- The face sheet of a 20 mm laminated wall on a ball-shooting robot. A flywheel presses foam balls against it and rolls them along.
- Datum: y from the axle toward the tail, heights from the deck's top.
- Deck: a slot for it from y 91.9 to 130.1, 5 deep.
- A ramp block, 25 wide, lies through the wall from y 129.5 to 154.5, its underside at height 46. Balls of 23 roll down it and through this sheet.
- A cover strip overhangs the tail end of that opening. Its underside falls 18.5 degrees toward the tail and passes height 65 at y 150.
- 4 mm dowels at (107, 8), (173, 7) and (141.6, 41.8) carry the ball chute and guide.
- A tray post, 96 high, is glued to the face from y 36 to 56.
- Dry, indoor use; make one.

This sheet needs a flat face for the balls and exact places for dowels, so it is 5 mm plywood, routed in one setting. It runs 152.4 mm, from y 27.5 to 179.9.

At the front it is 96 mm high, to back the tray post, with a level stretch of 12 mm. From there the top falls at 18.5 degrees to 49 mm, parallel to the cover strip and clear below it.

The notch has its floor at 46 mm and is 27.2 mm long. The ramp takes 25 mm and play 0.2 mm. The other 2 mm lie at the front end, because the cover strip overhangs the tail end and the balls need the room back. Cutter reliefs of 2 mm radius free the notch's lower corners, so the square ramp sits down. The tenon is 4.5 mm long, just short of the deck's underside, with bevelled tips to find the slot.

The part in CadQuery (millimetres):

```python
"""Inner layer. It lies flat: x is the brief's y, y is the height over the deck, and the balls' face is at z = 0."""

import math
import cadquery as cq

PLY = 5  # as the sheet measures: the mortises follow it
ROUTER_R = 2  # inside corners of routed plywood
TENON_L = 4.5
TENON_PLAY = 0.2
LEAD_IN = 0.5
WALL_FRONT, WALL_L = 27.5, 152.4
WALL_BACK = WALL_FRONT + WALL_L
INNER_H = (96, 49)
INNER_FLAT = 12
SLOPE = math.degrees(math.atan((INNER_H[0] - INNER_H[1]) / (WALL_L - INNER_FLAT)))
WALL_TENON = (92, 130)
PLATE_Y = 150
BLOCK_T = 25  # the plywood of ramp and chute, a little more than a ball
NOTCH_Y = 129.5
NOTCH_FLOOR = 46
NOTCH_EASE = 2  # the notch begins this much sooner in the inner and middle layers, where the cover strip overhangs its tail end
CHUTE_DOWELS = [(107, 8), (173, 7)]
GUIDE_DOWEL = (-2.5, -19)
DOWEL_D = 4


def rail_height(y):
    """Height of the inner layer's sloping top over the deck."""
    return INNER_H[1] + (WALL_BACK - y) * math.tan(math.radians(SLOPE))


PLATE = cq.Location((0, PLATE_Y, rail_height(PLATE_Y)), (1, 0, 0), -SLOPE)


def over_deck(v, w):
    """The y and the height of a point given along the wall's slope, and square to it."""
    _, y, z = (PLATE * cq.Location((0, v, w))).toTuple()[0]
    return (y, z)


WALL_DOWELS = [*CHUTE_DOWELS, over_deck(*GUIDE_DOWEL)]

# the wall with its tenon, and the cutter's reliefs in the tenon's shoulders
start, end = WALL_TENON
wall = (
    cq.Workplane("XY")
    .moveTo(WALL_FRONT, 0)
    .lineTo(start - 2 * ROUTER_R, 0)
    .threePointArc((start - ROUTER_R, ROUTER_R), (start, 0))
    .lineTo(start, LEAD_IN - TENON_L)
    .lineTo(start + LEAD_IN, -TENON_L)
    .lineTo(end - LEAD_IN, -TENON_L)
    .lineTo(end, LEAD_IN - TENON_L)
    .lineTo(end, 0)
    .threePointArc((end + ROUTER_R, ROUTER_R), (end + 2 * ROUTER_R, 0))
    .lineTo(WALL_BACK, 0)
    .lineTo(WALL_BACK, INNER_H[1])
    .lineTo(WALL_FRONT + INNER_FLAT, INNER_H[0])
    .lineTo(WALL_FRONT, INNER_H[0])
    .close()
    .extrude(PLY)
)

# the notch for the ramp, open at the top
notch_w = BLOCK_T + TENON_PLAY + NOTCH_EASE
left = NOTCH_Y + (BLOCK_T - NOTCH_EASE) / 2 - notch_w / 2
right = left + notch_w
relief_mid, relief_top = NOTCH_FLOOR + ROUTER_R, NOTCH_FLOOR + 2 * ROUTER_R
notch = (
    cq.Workplane("XY")
    .moveTo(left, NOTCH_FLOOR)
    .lineTo(right, NOTCH_FLOOR)
    .threePointArc((right + ROUTER_R, relief_mid), (right, relief_top))  # the cutter's reliefs
    .lineTo(right, NOTCH_FLOOR + INNER_H[0])
    .lineTo(left, NOTCH_FLOOR + INNER_H[0])
    .lineTo(left, relief_top)
    .threePointArc((left - ROUTER_R, relief_mid), (left, NOTCH_FLOOR))
    .close()
    .extrude(PLY)
)

dowel_holes = cq.Workplane("XY").pushPoints(WALL_DOWELS).circle(DOWEL_D / 2).extrude(PLY)

result = wall.cut(notch).cut(dowel_holes)
```
